The little finger of a prosthetic hand needs a fingertip that grips and looks like one. It is pushed onto a stiff core. Datum: axis of the finger's last joint x; z to the tip, y to the back.

- Core: a shoulder at z 9, oval, 13 mm wide, from y −5.8 to 6.6. In front of it a tapered tang, its long edges rounded 1.8 mm:
  - z 9: 7.6 mm wide, y −4 to 4.9
  - z 21: 6.4 mm wide, y −3.8 to 3.4
  - z 24: 5.4 mm wide, y −3.4 to 1.2
- Two 1.3 mm holes cross the tang along x, at y −0.5, z 12.8 and 17, for 1.6 mm tapping screws 8 mm long, with heads 3 mm across and 1.3 mm high.
- Gripped things meet the tip from ahead and from the palm side, with up to 6 N.
- It must come off when worn.
- Finger length from the joint: 38 mm at most.
- 300 a year.

Grip asks for a soft, tough skin, so the cover is moulded in TPU, which also takes the fingertip's shape in one shot.

Its socket follows the tang with 0.03 mm of clearance and ends 0.6 mm beyond it. The taper centres the cover and lets a worn one be pulled off. Two screws from one side keep it on; their heads sit in recesses 4.4 mm from the middle, and the front one still stands about 0.3 mm proud.

The rear edge repeats the core's oval at z 9, so the skin runs on without a step. The wall round the tang is 1 to 3 mm thick, but only 0.8 mm under the rear screw's head. In front of the tang the tip is solid and yields most where it touches things.

There the palm side is cut flat. The pad faces 42° down from straight ahead, between the two directions of contact, and its edge is rounded 2.2 mm. The tip ends about 33 mm from the joint. Two shallow creases and a flat on the back suggest a nail.

CAD program (CadQuery, mm):

```python
"""Short tip cover."""

from math import cos, pi, sin, radians
import cadquery as cq

TIP_SCREWS, TIP_SCREW_SEAT = [(-0.5, 12.8), (-0.5, 17)], 4.4
COVER_Z = 9
TANG_KNEE = 21
GATE_ROOM = 0.6
TANG = [(COVER_Z, 3.8, -4, 4.9), (TANG_KNEE, 3.2, -3.8, 3.4), (24, 2.7, -3.4, 1.2)]
SHORT_ROWS = [
    (COVER_Z, -5.8, 6.6, 6.5, 2.6),
    (14, -5.7, 5.7, 5.7, 2.5),
    (18.5, -5.7, 5, 5.2, 2.5),
    (22.5, -5.9, 4.2, 4.9, 2.5),
    (26.5, -6.8, 2.5, 4.8, 2.5),
    (31, -8.2, -0.1, 4.8, 2.5),
    (35.5, -9.4, -2.3, 4.4, 2.2),
]
SHORT_PAD = (-5, 32, 42, 2.2)
NAIL = [(1, 1.7), (-1.3, 2.5, 0.7), (-1.8, 4.6), (-3.3, 5.7, 1.2), (-7.2, 16), (1, 16)]  # two creases and the flat of the nail, as (y, z) from a point on the tip's back
SHORT_NAIL = [(4.5 + u, 22.3 + v * 0.8, *r) for u, v, *r in NAIL]


def oval_points(half, under, top, n, count=24):
    """Points round a full oval, from its underside; n = 2 is an ellipse."""
    mid, high = (under + top) / 2, (top - under) / 2
    points = []
    for k in range(-count // 4, count - count // 4):
        c, s = cos(2 * pi * k / count), sin(2 * pi * k / count)
        r = (abs(c) ** n + abs(s) ** n) ** (-1 / n)
        points.append((half * r * c, mid + high * r * s))
    return points


def oval(points, z):
    """A closed wire through such points, with even parameters, so that the sections of a loft match point for point."""
    edge = cq.Edge.makeSpline(
        [cq.Vector(x, y, z) for x, y in points],
        periodic=True,
        parameters=list(range(len(points) + 1)),
    )
    return cq.Wire.assembleEdges([edge])


def tang_socket(rows, grow=0.03):
    sections = [
        cq.Sketch()
        .rect(2 * (half + grow), top - under + 2 * grow)
        .vertices()
        .fillet(1.8)
        .moved(cq.Location(cq.Vector(0, (under + top) / 2, z + GATE_ROOM * (z > TANG_KNEE))))
        for z, half, under, top in rows
    ]
    return cq.Workplane("XY").placeSketch(*sections).loft(ruled=True)


def nail_cutter(corners):
    """The nail's outline in (y, z), with its creases rounded."""
    cutter = (
        cq.Workplane("YZ", origin=(-6, 0, 0))
        .polyline([c[:2] for c in corners])
        .close()
        .extrude(12)
    )
    for y, z, radius in (c for c in corners if len(c) > 2):
        cutter = cutter.edges(cq.selectors.NearestToPointSelector((0, y, z))).fillet(radius)
    return cutter


skin = cq.Workplane(
    obj=cq.Solid.makeLoft(
        [oval(oval_points(half, under, top, n), z) for z, under, top, half, n in SHORT_ROWS]
    )
)

y, z, lean, edge = SHORT_PAD
flat_of_pad = cq.Plane(
    origin=(0, y, z), xDir=(1, 0, 0), normal=(0, -sin(radians(lean)), cos(radians(lean)))
)
skin = skin.cut(cq.Workplane(flat_of_pad).rect(60, 60).extrude(30))
skin = skin.faces(">Z").edges().fillet(edge)

skin = skin.cut(nail_cutter(SHORT_NAIL))

heads = (
    cq.Workplane("YZ", origin=(TIP_SCREW_SEAT, 0, 0))
    .pushPoints(TIP_SCREWS)
    .circle(3.3 / 2)
    .extrude(8 - TIP_SCREW_SEAT)
)
shanks = (
    cq.Workplane("YZ", origin=(TIP_SCREW_SEAT, 0, 0))
    .pushPoints(TIP_SCREWS)
    .circle(1.8 / 2)
    .extrude(-2)
)
skin = skin.cut(heads).cut(shanks)

result = skin.cut(tang_socket(TANG))
```
